- Lies on the back of a finger in an exercise glove, holds an air bellows down, and lengthens as the finger bends.
- Datum: centre of the previous strip's last seat, at the cloth; Y to the fingertip.
- That seat has a rebate underneath, 7.4 mm wide and 1.4 mm deep, from Y -2.4 to the seat's front edge at Y 3.7. The next strip needs the same, 32 mm further on.
- Clips stand at Y 16 and 32. Each foot is 15.6 x 6.8 mm, with its sole at Z 3. Two pegs at X ±6.35, 1.2 mm thick and 4 mm long, have barbs 0.7 mm deep with their ledge at Z 1.6.
- Bellows folds come down to Z 3.5 between the clips.
- Each gap must open by about 6 mm with a pull of only a few newtons.
- The maker stitches on flat-bed machines.
- 240,000 a year.

Two duties conflict: the seats must grip barbs, while the gaps must stretch easily. One TPU moulding of 85 Shore A does both by shape.

Each seat is a pad 19 mm wide and 7.4 mm long. Its floor is 3 mm thick, with slots for the pegs and recesses below for the barbs. Rims 1.4 mm high locate the clip's foot sideways. Between the recesses the floor is flat and nearly 10 mm wide, so a presser foot can tack it to the cloth before the clips go in.

In each 8.6 mm gap lies a web 12 mm wide and 0.6 mm thick with two pleats. Its length is 16 mm, so it opens by 7.4 mm before the material itself has to stretch. The pleats are 3.2 mm high and pass under the folds.

A tongue, 7.2 mm wide and 1.4 mm thick, starts the strip in its neighbour's rebate, so one row of stitches holds both. The last seat carries the next rebate. The strip is moulded with its pleats folded.

CAD program (build123d, mm):

```python
"""Link strip."""

import math
from build123d import *

DRAFT = 0.6
PLAY = 0.1
PITCH = 16  # a band and a group of folds
CLIP_L = 6.8
AXIS = 12  # air line above the cloth
NECK_D = 9.4
THROAT = (-2.2, 0.2)
KNOB_END = 4.2
CLIP_HALF = 7.8
CAP_END = 6.5
BLOCK_END = -12.5
BLOCK_WALL = 3
CAP_ROOM, BLOCK_ROOM = (THROAT[1] - 2 * PLAY, KNOB_END + 2 * PLAY), (BLOCK_END + BLOCK_WALL, CLIP_L / 2 - BLOCK_WALL)  # from, to
PEG_X, PEG_T, CATCH, RECESS_H, FOOT_Z = 6.35, 1.2, 0.7, 1.6, 3
CLIP_PEGS, CAP_PEGS, BLOCK_PEGS = [(-2, 2)], [(-2.7, CAP_ROOM[0]), (CAP_ROOM[1], CAP_END - 0.2)], [(BLOCK_END + 0.2, BLOCK_ROOM[0]), (BLOCK_ROOM[1], CLIP_L / 2 - 0.2)]  # each row from, to
FITTING_D = 7
TAB_H, TAB_OUT, TAB_L, TAB_END, SADDLE = 4.4, 9.5, 7.4, 1.6, (7, 1.4)
TONGUE = (7.2, 6, 1.4)  # a strip starts in a rebate under the last seat of the one before, and is tacked with it
PLEATS, PLEAT_W, PLEAT_T, PLEAT_H, PLEAT_R, PLEAT_LEAN = 2, 12, 0.6, 3.2, 0.5, 87


def sin(degrees):
    return math.sin(math.radians(degrees))


def cos(degrees):
    return math.cos(math.radians(degrees))


def both_sides(half):
    """A closed outline from its right half, given from the top down."""
    return [(-x, z) for x, z in half] + half[::-1]


def spun(points, place=Location()):
    """A solid of revolution about Y, from (radius, y) points."""
    with BuildPart() as part:
        with BuildSketch():
            Polygon(*points, align=None)
        revolve(axis=Axis.Y)
    return part.part.moved(place)


def rib(length, width, at, z0, z1):
    """A drafted rib or blade from its root at z0 to z1."""
    with BuildPart() as part:
        with BuildSketch(Plane.XY.offset(z0)):
            with Locations(at):
                Rectangle(length, width)
        extrude(amount=z1 - z0, taper=DRAFT)
    return part.part


SEATS = {  # of a strip: its pad from and to; its rows of pegs
    "block": (BLOCK_END - TAB_END, TAB_L / 2, BLOCK_PEGS), "clip": (-TAB_L / 2, TAB_L / 2, CLIP_PEGS), "cap": (-TAB_L / 2, CAP_END + TAB_END, CAP_PEGS)}
SADDLES = [(BLOCK_END + BLOCK_WALL / 2, FITTING_D), ((CLIP_L - BLOCK_WALL) / 2, NECK_D)]  # under the walls of the block, each with the neck that it bears
STRIPS = {"Long root strip": ("block", "clip", "clip"), "Short root strip": ("block", "clip"), "Knuckle strip": ("tongue", "clip", "clip", "clip"),
          "Link strip": ("tongue", "clip", "clip"), "Tip strip": ("tongue", "cap")}  # what it has at each band


def seats_of(name):
    return [(k * PITCH, seat) for k, seat in enumerate(STRIPS[name]) if seat in SEATS]


def pleats(name):
    """One pleated web under each group of folds."""
    mid = PLEAT_R + PLEAT_T / 2
    leg = (PLEAT_H - PLEAT_T - 2 * mid * (1 - cos(PLEAT_LEAN))) / sin(PLEAT_LEAN)
    flat = (PITCH - TAB_L) / 2 - PLEATS * (2 * mid * sin(PLEAT_LEAN) + leg * cos(PLEAT_LEAN))
    pleat = [(-PLEAT_LEAN, PLEAT_R), leg, (2 * PLEAT_LEAN, PLEAT_R), leg, (-PLEAT_LEAN, PLEAT_R)]
    web = band([flat, *pleat * PLEATS, flat], PLEAT_T, PLEAT_W)
    return [Pos(0, k * PITCH + TAB_L / 2, PLEAT_T) * Rot(0, 0, 90) * web for k in range(len(STRIPS[name]) - 1)]


def strip_hollows(name):
    """The slot of each peg, the recess for its barbs, and the rebate for the next strip."""
    (width, length, t), (end, last) = TONGUE, seats_of(name)[-1]
    rows = [(y + y0, y + y1) for y, seat in seats_of(name) for y0, y1 in SEATS[seat][2]]
    hollows = [rib(wide + PLAY, y1 - y0 + PLAY, (x, (y0 + y1) / 2), 0, top)
               for y0, y1 in rows for x in (-PEG_X, PEG_X) for wide, top in ((PEG_T + PLAY, FOOT_Z), (PEG_T + 2 * (CATCH + PLAY), RECESS_H))]
    return hollows + [rib(width + 2 * PLAY, length + 2 * PLAY, (0, end + (TAB_L - length) / 2), 0, t)] * (last == "clip")


def zones(section, t):
    """Walks the middle of a pleated web that starts along +X with its outer face on z = 0. A number in section is a straight run, a pair is
    (angle, inside radius) of a fold toward -Z. Gives each run, and each quarter of a fold, as stations (flat length, x, z, heading)."""
    w, x, z, a, out = 0, 0, -t / 2, 0, []
    for step in section:
        if isinstance(step, tuple):
            angle, r = step[0], math.copysign(step[1] + t / 2, step[0])
            parts = math.ceil(abs(angle) / 90)
            for k in range(parts):
                turns = [angle * (k + i / 6) / parts for i in range(7)]
                out.append([(w + r * math.radians(d), x + r * (sin(a + d) - sin(a)), z + r * (cos(a + d) - cos(a)), a + d) for d in turns])
        else:
            out.append([(w, x, z, a), (w + step, x + step * cos(a), z - step * sin(a), a)])
        w, x, z, a = out[-1][-1]
    return out


def band(section, t, width):
    """A pleated web of even width, centred on Y."""
    with BuildPart() as part:
        with BuildSketch(Plane.XZ):
            with BuildLine():
                for zone in zones(section, t):
                    for k in (-1, 1):
                        points = [(x + k * t / 2 * sin(a), z + k * t / 2 * cos(a)) for _, x, z, a in zone]
                        Line(*points) if len(zone) == 2 else ThreePointArc(*points[::3])
                for _, x, z, a in (zones(section, t)[0][0], zone[-1]):
                    Line(*[(x + k * t / 2 * sin(a), z + k * t / 2 * cos(a)) for k in (-1, 1)])
            make_face()
        extrude(amount=width / 2, both=True)
    return part.part


name = "Link strip"

inner = CLIP_HALF + PLAY
with BuildPart() as part:
    for y, seat in seats_of(name):
        start, end = (y + offset for offset in SEATS[seat][:2])
        with BuildSketch(Plane.XZ.offset(-end)):
            Polygon(*both_sides([(inner, FOOT_Z), (inner, TAB_H - 0.4), (inner + 0.4, TAB_H), (TAB_OUT - 0.5, TAB_H), (TAB_OUT - 0.1, TAB_H - 0.4), (TAB_OUT, 0)]), align=None)
        extrude(amount=end - start)
    add(pleats(name))
    if seat == "cap":  # its socket is shut at the fingertip
        add(rib(2 * inner + 1, TAB_END - PLAY, (0, end - (TAB_END - PLAY) / 2), FOOT_Z, TAB_H))
    if STRIPS[name][0] == "tongue":
        add(rib(TONGUE[0], TONGUE[1] + PLAY, (0, (TAB_L - TONGUE[1] + PLAY) / 2), 0, TONGUE[2]))
    else:
        for y, d in SADDLES:
            add(rib(*SADDLE, (0, y), FOOT_Z, AXIS - d / 2 + 0.8))
            add(spun([(0, y - 1), (d / 2 + PLAY / 2, y - 1), (d / 2 + PLAY / 2, y + 1), (0, y + 1)], Pos(0, 0, AXIS)), mode=Mode.SUBTRACT)
    add(strip_hollows(name), mode=Mode.SUBTRACT)

result = part.part
```
